- Holds a lamp bar down on the deck of a small camera vehicle, from below.
- Datum: middle of the deck's port, on the deck's underside; x forward.
- The port is a 25 mm square standing on its corner, so its diagonals lie along x and y.
- The lamp's foot fills the port but ends 0.3 mm above the underside. It takes 2.2 mm tapping screws at (0, ±9).
- The lamps' lead comes down at (1, 0), and its 4.5 x 3.5 mm plug must pass.
- A knock on the lamps tries to lift the foot with about 25 N.
- 10 a year, dry and dusty.

The clamp has to reach past the port, yet the port is 35.4 mm across its corners. A disc or a square large enough to surround it would waste room. A strip of 16 x 36 mm is enough: its length follows one diagonal, and its four corners bear on the deck where the port has already narrowed.

Since the foot ends short of the underside, the screws pull the strip against the deck and the foot's plate down on top. The strip is 2.4 mm thick, ample for 25 N shared by two screws.

The 7.5 mm hole passes the plug, whose diagonal is 5.7 mm. It leaves 4 mm of material to each 2.5 mm screw hole. The piece is printed flat in PETG without supports.

CAD program (build123d, mm):

```python
"""Lamp clamp."""

from build123d import *

WALL = 2.4
SMALL = (2.2, 1.9, 2.5, 4.8)
LAMP_SCREWS, LAMP_CLAMP, LAMP_WAY_X = [(0, -9), (0, 9)], (16, 36), 1
CUT = Mode.SUBTRACT

# it spans the port from below, and bears on z = 0
with BuildPart() as clamp:
    with BuildSketch():
        RectangleRounded(*LAMP_CLAMP, 1)
        with Locations((LAMP_WAY_X, 0)):
            Circle(3.75, mode=CUT)  # the lamps' plug passes
        with Locations(*LAMP_SCREWS):
            Circle(SMALL[2] / 2, mode=CUT)
    extrude(amount=-WALL)

result = clamp.part
```
